A spraying drone's arms are carried by round aluminium stubs that lie half sunk in slots of a flat base plate. Each stub is held at two places, 30 mm apart, between an upper clamp on the plate and the piece wanted here, below it.

Datum: the stub's axis, level with the plate's top.
- Stub: 38 mm outside. Plate: 3 mm thick, slot 40 mm wide.
- The upper clamp is 8 mm thick along the stub and has an M3 thread 23.5 mm to each side of the axis, reached from below through the plate.
- The stub must be gripped firmly at any tolerance.
- At full thrust the stub presses down on one clamp with 1,110 N.
- A battery slides past 24 mm below the axis; 28 mm to one side, its ridge rises to 15 mm below, and from 29 mm on it stands steeply up to 8 mm below. Nothing may reach it.
- Outdoors, with dust and pesticide.
- 1,600 a year.

The piece must pull a 38 mm tube upward with two M3 screws and stay above a battery 24 mm below the axis. I mill it from 6061-T6 bar, 8 mm thick like the clamp above. A profile this simple needs no tooling.

The bore is 38 mm and the back has a radius of 22.5 mm, which leaves 1.5 mm to the battery. Thrust puts 555 N on each screw. The screws must be tightened beyond that, or the stub would lift off the upper clamp: 0.8 N m gives 0.8/(0.2 × 0.003) = 1,330 N each. At worst the two add up to 1,890 N. The 3.5 mm back carries that as a strap: 1,890/(3.5 × 8) = 68 MPa.

The ears stop 0.5 mm below the plate. Without that gap they could seat on the plate before the stub is tight. They are 9 mm deep, so the 1,890 N, about 4.8 mm from the bore's edge, bends them with only 84 MPa. 6061-T6 yields at about 240 MPa. A 3.5 mm fillet joins each ear to the back. The screw holes are 3.4 mm.

The model, in OpenSCAD:

```openscad
// Lower clamp. Its ears stand clear of the base plate, so that its screws squeeze the stub. The stub's axis is z, and y points up.

$fn = 192;

M3_CLEAR = 3.4;
PLATE_T = 3;
STUB_D = 38;
CLAMP_T = 8;
CLAMP_SCREW_Y = 23.5;
CLAMP_BACK_R = 22.5;
CLAMP_EAR = 9;
CLAMP_EAR_HALF = 27.5;
CLAMP_GAP = 0.5;
EAR_R = 1;
INNER_R = 3.5;

top = -PLATE_T - CLAMP_GAP;

module box_outline(x0, x1, y0, y1, radius = 0) {
    offset(r = radius) offset(delta = -radius)
        translate([x0, y0]) square([x1 - x0, y1 - y0]);
}

// A round along y through [x, z].
module rod_y(d, at, y0 = -60, y1 = 60) {
    translate([at[0], y0, at[1]])
        rotate([-90, 0, 0])
            cylinder(d = d, h = y1 - y0);
}

module face() {
    difference() {
        // Fillets where the ears meet the round back
        offset(r = -INNER_R) offset(delta = INNER_R)
            union() {
                circle(CLAMP_BACK_R);
                box_outline(-CLAMP_EAR_HALF, CLAMP_EAR_HALF, top - CLAMP_EAR, 0, EAR_R);
            }
        box_outline(-40, 40, top, 40);
        circle(d = STUB_D);
    }
}

difference() {
    linear_extrude(height = CLAMP_T) face();
    for (x = [-CLAMP_SCREW_Y, CLAMP_SCREW_Y])
        rod_y(M3_CLEAR, [x, CLAMP_T / 2]);
}
```
